A pusher moves tape cartridges 108 mm in and out of a robot's picker. Datum: the middle of a 3.2 mm guide slot in the 1 mm steel floor, the cartridge's rear face and the floor's top. The slot ends 33.5 mm behind that face. A lead screw runs 20.5 mm to the left at z = 5.5; its barbed 7 mm nut sits from 10.5 to 18.5 mm behind the face, with a 9 mm flange, 1 mm thick, behind that. At full reach the flange of the screw's front bush, 5.8 mm across, stands 0.5 mm into the nut's seat, ahead of the nut. Pushing 30 N takes 47 N at the nut. A hooked finger 4.4 mm thick, with a 5.25 mm bore, swings 10.2 mm left and 11 mm behind, its underside at z = 11, and pulls with 30 N. Its spring, up to 3.7 N, is anchored 21.3 mm right and 5.8 mm behind, at z = 18. The cover is at z = 26.4. A reflective sensor, 32.9 mm behind the face and above z = 2, must see the pusher at home. 3,000 a year, running dry.

The screw pulls well to one side, so the pusher wants to skew. I put a 12 mm pad in line with the slot, so the cartridge itself adds no moment, and a keel 23 mm long to bear the rest: 47 x 20.5/23 = 42 N at each end. A shorter keel raises that force and its friction, so the keel runs back to the slot's end.

Acetal slides dry on steel, and moulding gives the many posts at once. I keep it pale, so that the sensor sees its tail, which stops 0.7 mm short of it. The sole runs 0.25 mm above the floor, and pockets keep the body's walls thin. The left pocket ends at the finger's post. Carried on round it, with the rear left corner cut off at a slant, it would leave gaps of only 0.14 to 0.3 mm at the slant and 0.4 to 0.6 mm at its left wall, 4.75 mm deep, and so thin an edge of mould steel would break. So the body is solid up to the pocket's rim there, and the narrowest gap left beside the post is 1.4 mm. This corner is about 6.5 mm thick, so the moulder must hold the pressure until it has set, or it will sink.

The nut's seat is 6.8 mm for the 7 mm barbs, in a boss 9.6 mm wide. The finger turns on a 5 mm post that stands 0.2 mm above it, so a washer and screw can be tight while the finger stays free. A stop to the right of the post ends its closing swing. An upright blade reaches to 0.4 mm under the cover and limits tipping.

The model, in FreeCAD:

```python
"""Pusher. Pushes the cartridge with a pad that lies in line with its keel, so the keel, in the floor's slot, bears only the nut's offset. The board's sensor sees its tail.
The brief's datum lies at x = -37, y = 23, z = 19 here; left is -x, and behind is +y"""

import math
import FreeCAD as App
import Part
from FreeCAD import Vector

DRAFT, RIB_DRAFT = 1, 0.6
PLAY = 0.2
WAFER_PILOT = 2.1
FLOOR_UNDER = 18
FLOOR_TOP = 19
COVER_UNDER = 45.4
MOUTH = -79
BOARD_Y = 60
CARTRIDGE_WIDE, CARTRIDGE_DEEP = 105.4, 102  # LTO (ECMA-319), across its label and along its way in
SLEEVE, CARTRIDGE_REAR = CARTRIDGE_WIDE / 2 + 0.5, MOUTH + CARTRIDGE_DEEP
SCREW_AT = (-57.5, 24.5)
NUT_SEAT = 6.8
NUT_Y = 32.5
NUT_LONG = 9
NUT_BOSS = 9.6
KEEL_X, KEEL_WIDE, KEEL_Y, PUSH_PAD = -37, 3, (33.5, 56.5), 12
FLAG_Y, FLAG_UNDER = BOARD_Y - 4.8, 21  # the pusher's tail stops 0.7 short of the board's sensor, and its keel goes on under it
PUSHER_UNDER, PUSHER_TOP, PUSHER_FRONT = FLOOR_TOP + 0.25, 29.9, CARTRIDGE_REAR + 1
FINGER_AT = (-47.2, 34)
FINGER_PIVOT = 5
FINGER_Z = 30
FINGER_THICK = 4.4
FINGER_SEAT = FINGER_Z + FINGER_THICK + PLAY
FINGER_PEG, PUSHER_PEG, PEG_D, COIL_Z = (-41.2, 28.8), (-15.7, 28.8), 2.4, 37
PEG_TOP = COVER_UNDER - 0.4  # the cover keeps the spring's hooks on their pegs
UP = Vector(0, 0, 1)


def polar(radius, degrees, centre=(0, 0)):
    return centre[0] + radius * math.cos(math.radians(degrees)), centre[1] + radius * math.sin(math.radians(degrees))


def heading(a, b):
    return math.degrees(math.atan2(b[1] - a[1], b[0] - a[0]))


def narrowing(start, end, draft):
    return abs(end - start) * math.tan(math.radians(draft))


def prism(corners, start, end, draft, rounded=False):
    """Raises an anticlockwise outline from start to end, narrowing toward end; rounded turns its inner corners into cones."""
    inset = narrowing(start, end, draft)
    rise = Vector(0, 0, end - start)
    base = [Vector(x, y, start) for x, y in corners]
    inward = [UP.cross(b - a).normalize() for a, b in zip(base, base[1:] + base[:1])]
    faces, rim, tops = [Part.Face(Part.makePolygon(base + base[:1]))], [], []
    for i, corner in enumerate(base):
        before, after = inward[i - 1], inward[i]
        top = corner + rise
        arcs = []
        if rounded and before.cross(after).z < 0:
            arrive, leave = top + before * inset, top + after * inset
            middle = top + (before + after).normalize() * inset
            arcs.append(Part.Arc(arrive, middle, leave).toShape())
            faces.append(Part.makeLine(corner, leave).revolve(corner, UP, math.degrees(after.getAngle(before))))
        else:
            arrive = leave = top + (before + after) * (inset / (1 + before.dot(after)))
        tops.append((arrive, leave, arcs))
    for i, (arrive, leave, arcs) in enumerate(tops):
        previous = tops[i - 1][1]
        rim += [Part.makeLine(previous, arrive)] + arcs
        faces.append(Part.Face(Part.makePolygon([base[i - 1], base[i], arrive, previous, base[i - 1]])))
    faces.append(Part.Face(Part.Wire(rim)))
    skin = Part.makeCompound(faces)
    skin.sewShape()
    solid = Part.makeSolid(skin.Shells[0])
    if solid.Volume < 0:
        solid.reverse()
    return solid


def block(us, vs, start, end, draft):
    (u0, u1), (v0, v1) = sorted(us), sorted(vs)
    return prism([(u0, v0), (u1, v0), (u1, v1), (u0, v1)], start, end, draft)


def rod(centre, d, start, end, draft):
    return Part.makeCone(d / 2, d / 2 - narrowing(start, end, draft), abs(end - start), Vector(*centre, start), Vector(0, 0, end - start))


def pilot(centre, mouth, end):
    """Cored hole for a thread-forming screw; it narrows from the mouth."""
    return rod(centre, WAFER_PILOT + 0.06, mouth, end, RIB_DRAFT)


def slot(a, b, radius, z):
    a, b = Vector(*a, z), Vector(*b, z)
    along = (b - a).normalize() * radius
    side = UP.cross(along)
    return Part.Wire([
        Part.makeLine(a - side, b - side),
        Part.Arc(b - side, b + along, b + side).toShape(),
        Part.makeLine(b + side, a + side),
        Part.Arc(a + side, a - along, a - side).toShape(),
    ])


def span(middle, size):
    return middle - size / 2, middle + size / 2


SPRING_ARM = heading(FINGER_AT, FINGER_PEG)
FINGER_STOP = polar(3.7, SPRING_ARM + 90, FINGER_PEG)
PIVOT_CORE, PIVOT_CORE_TOP = 5, 28

rib_top, nut_rear, pad, tail, right = 26, NUT_Y + NUT_LONG, span(KEEL_X, PUSH_PAD), span(KEEL_X, KEEL_WIDE + 0.6), PUSHER_PEG[0] + 2.2
pusher = prism([(-SLEEVE, PUSHER_FRONT), (pad[0] - 1, PUSHER_FRONT), (pad[0], CARTRIDGE_REAR), (pad[1], CARTRIDGE_REAR), (pad[1] + 1, PUSHER_FRONT), (right, PUSHER_FRONT),
                (right, 33), (tail[1] + 3, nut_rear), (tail[1], nut_rear + 5), (tail[1], KEEL_Y[1]), (tail[0], KEEL_Y[1]), (tail[0], nut_rear), (-SLEEVE, nut_rear)],
               PUSHER_UNDER, rib_top, DRAFT, rounded=True)
# The left pocket ends at the finger's post, so that no thin edge of mould steel has to stand beside it.
for pocket in ([(-51.6, 26), (-38, 26), (-38, 39.7), (-47.2, 39.7), (-47.2, 31.5), (-51.6, 31.5)], [(-36, 26), (-17.2, 26), (-17.2, 32.5), (-33, 39.7), (-36, 39.7)]):
    pusher = pusher.cut(prism(pocket, rib_top, PUSHER_UNDER + 2, DRAFT))
pusher = pusher.cut(block(pad, (FLAG_Y, BOARD_Y), rib_top, FLAG_UNDER, DRAFT))

nut_boss = block(span(SCREW_AT[0], NUT_BOSS), (NUT_Y, nut_rear), PUSHER_UNDER, PUSHER_TOP, RIB_DRAFT)
wall = block((-32, right - 0.2), (PUSHER_FRONT + 0.15, PUSHER_FRONT + 1.95), rib_top, COVER_UNDER - 0.4, RIB_DRAFT)
keel = Part.makeBox(KEEL_WIDE, KEEL_Y[1] - KEEL_Y[0], PUSHER_UNDER - FLOOR_UNDER - 0.1, Vector(KEEL_X - KEEL_WIDE / 2, KEEL_Y[0], FLOOR_UNDER + 0.1))
post = rod(FINGER_AT, 7.8, PUSHER_UNDER + 2, PUSHER_TOP, DRAFT)
pivot = Part.makeCylinder(FINGER_PIVOT / 2, FINGER_SEAT - PUSHER_TOP, Vector(*FINGER_AT, PUSHER_TOP))
stop_end = polar(3, SPRING_ARM + 90, FINGER_STOP)
stop_under, stop_top = PUSHER_UNDER + 2, FINGER_Z + FINGER_THICK
stop = Part.makeLoft([slot(FINGER_STOP, stop_end, 3.3 / 2, stop_under),
                      slot(FINGER_STOP, stop_end, 3.3 / 2 - narrowing(stop_under, stop_top, DRAFT), stop_top)], True, True)
peg_block = block(span(PUSHER_PEG[0], 2.8), (PUSHER_FRONT + 1, PUSHER_PEG[1] + 1.6), rib_top, COIL_Z - 2.2, RIB_DRAFT)
peg = rod(PUSHER_PEG, PEG_D, COIL_Z - 2.2, PEG_TOP, RIB_DRAFT)
for piece in (nut_boss, wall, keel, post, pivot, stop, peg_block, peg):
    pusher = pusher.fuse(piece)
pusher = pusher.removeSplitter()

pusher = pusher.cut(rod(FINGER_AT, PIVOT_CORE, PUSHER_UNDER, PIVOT_CORE_TOP, DRAFT))
pusher = pusher.cut(pilot(FINGER_AT, FINGER_SEAT, PIVOT_CORE_TOP))
pusher = pusher.cut(Part.makeCylinder(NUT_SEAT / 2, NUT_LONG, Vector(SCREW_AT[0], NUT_Y, SCREW_AT[1]), Vector(0, 1, 0)))

result = pusher.removeSplitter()
Part.show(result)
```
